Water gets spilt round three tanks on a robot's shelf; catch it and drain it. Datum: x from the centre line, y rearward, z from the shelf's top.

Tank undersides stand at z 6:
- clean: x −2 to 213, y −72 to 228
- waste: x −192 to −7, y −72 to 206
- dust: x −88 to 203, y −203 to −77

Waste and dust are lifted out daily and must find their places again. They connect downward at (−149, 160) and (147, −121) to rubber sleeves of 23.5 mm bore, at (−46, −118) to one of 36.5, and at (−55, 176) to a suction hose for a 25 mm pipe end at z −30. The sleeves' tops are at z −10; pipes inside them start at z −32. Foam rings, 6 mm thick, seal each port, and the clean tank's pipe too, when squeezed by a third. The shelf has 28 and 41 mm holes under the ports.

The clean tank's 25 mm pipe passes at (165, 200), through a 27 mm hole in the shelf. A 10 mm drain hose starts at (35, 162), under a 16 mm hole, for a pipe end at z −30. Room: y −207 to 236. Total load 20 kg. 1,000 a year.

Rim, guides and pipe ends in one piece mean no joints that could leak, so the tray is injection moulded in ABS. Everything lies along one pull.

The floor is 2 mm thick, and nine ribs 4 mm high bring the tanks to z 6. This squeezes the 6 mm foam to 4, and lets water run under the tanks. With 200 N on some 3,100 mm² of rib, the pressure is negligible.

The rim is 18 mm high over the shelf and leans out by 2°. It starts 0.5 mm off the tanks and guides them in. Where a tank has no rim beside it, fences 2.6 mm thick stand 1.2 mm away. They stop short of each other, so that water still reaches the drain.

Four tapered spigots run down to z −30. Three of them grip 20 mm of sleeve and stop 2 mm above the pipes inside; the fourth takes the suction hose. A fifth, 10 mm across, is the drain. The clean tank's pipe has a plain 27 mm hole; the foam ring round it keeps spilt water from running out there.

The part in CadQuery (millimetres):

```python
"""Drip tray. Catches what is spilt round the tanks, and carries the spigots that the waste tank and the bin stand over.

Here z counts from the ground: the shelf's top, the brief's z 0, is at 320.
"""

import cadquery as cq

SIDES = (1, -1)  # left, right
SHELF_Z = 320
WIRE_HOLES = [(s * x, y) for x, y in ((130, 80), (200, -222)) for s in SIDES] + [(-45, -185), (-40, 164), (-50, 92), (55, -220), (35, 162)]
SWEEP_Y = -152
PIPE_D = 25
DUST_PIPE_D = 38
DUST_PORT = (-46, 34)
TANK_Z = 326
TANK_R = 36
DUST_INLET = (DUST_PORT[0], SWEEP_Y + DUST_PORT[1])
STRAINER_AT, VACUUM_AT, WASTE_INLET, FILTER_AT = (165, 200), (-149, 160), (-55, 176), (147, -121)
CLEAN_TANK = dict(x=(-2, 213), y=(-72, 228), wall=4, neck=(110, 110), pipes={STRAINER_AT: PIPE_D}, bail=None, runners=(20, 105, 195))
WASTE_TANK = dict(x=(-192, -7), y=(-72, 206), wall=5, neck=(-129, 143), pipes={VACUUM_AT: PIPE_D, WASTE_INLET: PIPE_D}, bail=(-100, 65), runners=(-178, -100, -20))
DUST_BIN = dict(x=(-88, 203), y=(-203, -77), wall=4, neck=(140, -140), pipes={FILTER_AT: PIPE_D, DUST_INLET: DUST_PIPE_D}, bail=(10, -125), runners=(-78, 55, 185))
TANKS, LIFTED = (CLEAN_TANK, WASTE_TANK, DUST_BIN), (WASTE_TANK, DUST_BIN)
PIPE_Z = 290
DRIP_WALL, DRIP_ROOT_R, DRIP_RIM_Z, DRIP_GAP, DRIP_DRAIN_AT, DRIP_DRAIN_D = 2, 0.8, 338, 0.5, WIRE_HOLES[-1], 10
DRIP_FENCES = [((-4.5, 70), (2.6, 200)), ((-130, -74.5), (80, 2.6)), ((100, -74.5), (150, 2.6)), ((-90.5, -140), (2.6, 70)), ((205.5, -140), (2.6, 70)), ((-100, 208.5), (110, 2.6))]


def level(z):
    return cq.Workplane("XY", origin=(0, 0, z))


SPIGOTS = {at: d for tank in LIFTED for at, d in tank["pipes"].items()}  # under the drip tray
PIPE_WALL = 2
DRIP_FLOOR_Z = SHELF_Z + DRIP_WALL


def drip_form(wall):
    """The room inside the drip tray's rim, one wall wider; the rim leans out, and guides the tanks to their places."""
    (left, right), (front, rear), grow = (WASTE_TANK["x"][0], CLEAN_TANK["x"][1]), (DUST_BIN["y"][0], CLEAN_TANK["y"][1]), 2 * (wall + DRIP_GAP)
    floor = cq.Sketch().rect(right - left + grow, rear - front + grow).vertices().fillet(TANK_R - 12 + grow / 2)
    return (
        cq.Workplane("XY", origin=((left + right) / 2, (front + rear) / 2, DRIP_FLOOR_Z - wall))
        .placeSketch(floor)
        .extrude(DRIP_RIM_Z - DRIP_FLOOR_Z + wall, taper=-2)
        .faces("<Z")
        .edges()
        .fillet(DRIP_WALL / 2 + wall)
    )


def is_root(edge):
    """Whether a fence meets the floor at this edge, or a spigot the underside."""
    z = edge.Center().z
    if edge.geomType() == "LINE":
        return abs(z - DRIP_FLOOR_Z) < 0.01 and edge.Length() < 300  # the floor's own sides are longer
    if edge.geomType() == "CIRCLE":
        return abs(z - SHELF_Z) < 0.01 and edge.radius() < DUST_PIPE_D / 2 + 1
    return False


tray = drip_form(DRIP_WALL).cut(drip_form(0))

for at, size in DRIP_FENCES:  # fences for the sides that the rim doesn't guide
    tray = tray.union(level(DRIP_FLOOR_Z).center(*at).rect(*size).extrude(DRIP_RIM_Z - DRIP_FLOOR_Z, taper=2))

for at, d in {**SPIGOTS, DRIP_DRAIN_AT: DRIP_DRAIN_D}.items():
    foot = cq.Vector(*at, PIPE_Z)
    tray = tray.union(cq.Workplane(obj=cq.Solid.makeCone(d / 2 - 0.3, d / 2, SHELF_Z - PIPE_Z, foot)))
    tray = tray.cut(cq.Workplane(obj=cq.Solid.makeCone(d / 2 - PIPE_WALL - 0.2, d / 2 - PIPE_WALL + 0.12, DRIP_FLOOR_Z - PIPE_Z, foot)))

tray = tray.edges().filter(is_root).fillet(DRIP_ROOT_R)

for (front, rear), runners in [(tank["y"], tank["runners"]) for tank in TANKS]:  # the tanks stand on runners
    for x in runners:
        tray = tray.union(
            level(DRIP_FLOOR_Z).center(x, (front + rear) / 2).rect(2, rear - front - 30).extrude(TANK_Z - DRIP_FLOOR_Z, taper=2)
        )

tray = tray.cut(level(SHELF_Z).center(*STRAINER_AT).circle((PIPE_D + 2) / 2).extrude(DRIP_WALL + 0.5, both=True))

result = tray
```
